The head of a bench press swings by hand on an upright column, through 135°. This ring lies between the column's shoulder and the top of the fixed steel socket, and carries the head.

- Column: 59.8 mm journal below a 76 mm shoulder, both steel.
- Socket: 60 mm bore, 88 mm outside. A notch for the swing stop takes away somewhat less than half of its top face.
- Load: about 300 N of dead weight, turning slowly, many times a day.
- The joint is greased, at room temperature.
- Height available: 3 mm at most.
- 400 a year.

Steel on steel would scuff here, so the ring is brass C260, which runs well against both faces with grease. It is left uncoated.

The shoulder bears on the ring between 61 and 76 mm, an area of at most 1,614 mm². Even if the notch leaves only half of that supported, 300 N gives 0.4 MPa, which is very little for brass.

The 61 mm bore leaves 0.6 mm all round the journal, so the journal centres the ring without binding. The outside is 80 mm: 2 mm beyond the shoulder all round, and still inside the socket's 88 mm. The thickness is 2 mm, within the 3 mm allowed. A flat ring needs only laser cutting from sheet, and tumbling takes off the burrs that would score the faces.

The model, in CadQuery:

```python
"""Thrust washer."""

import cadquery as cq

SOCKET_BORE = 60
WASHER_D = 80
WASHER_T = 2

outside = WASHER_D
inside = SOCKET_BORE + 1
height = WASHER_T

result = cq.Workplane("XY").circle(outside / 2).circle(inside / 2).extrude(height)
```
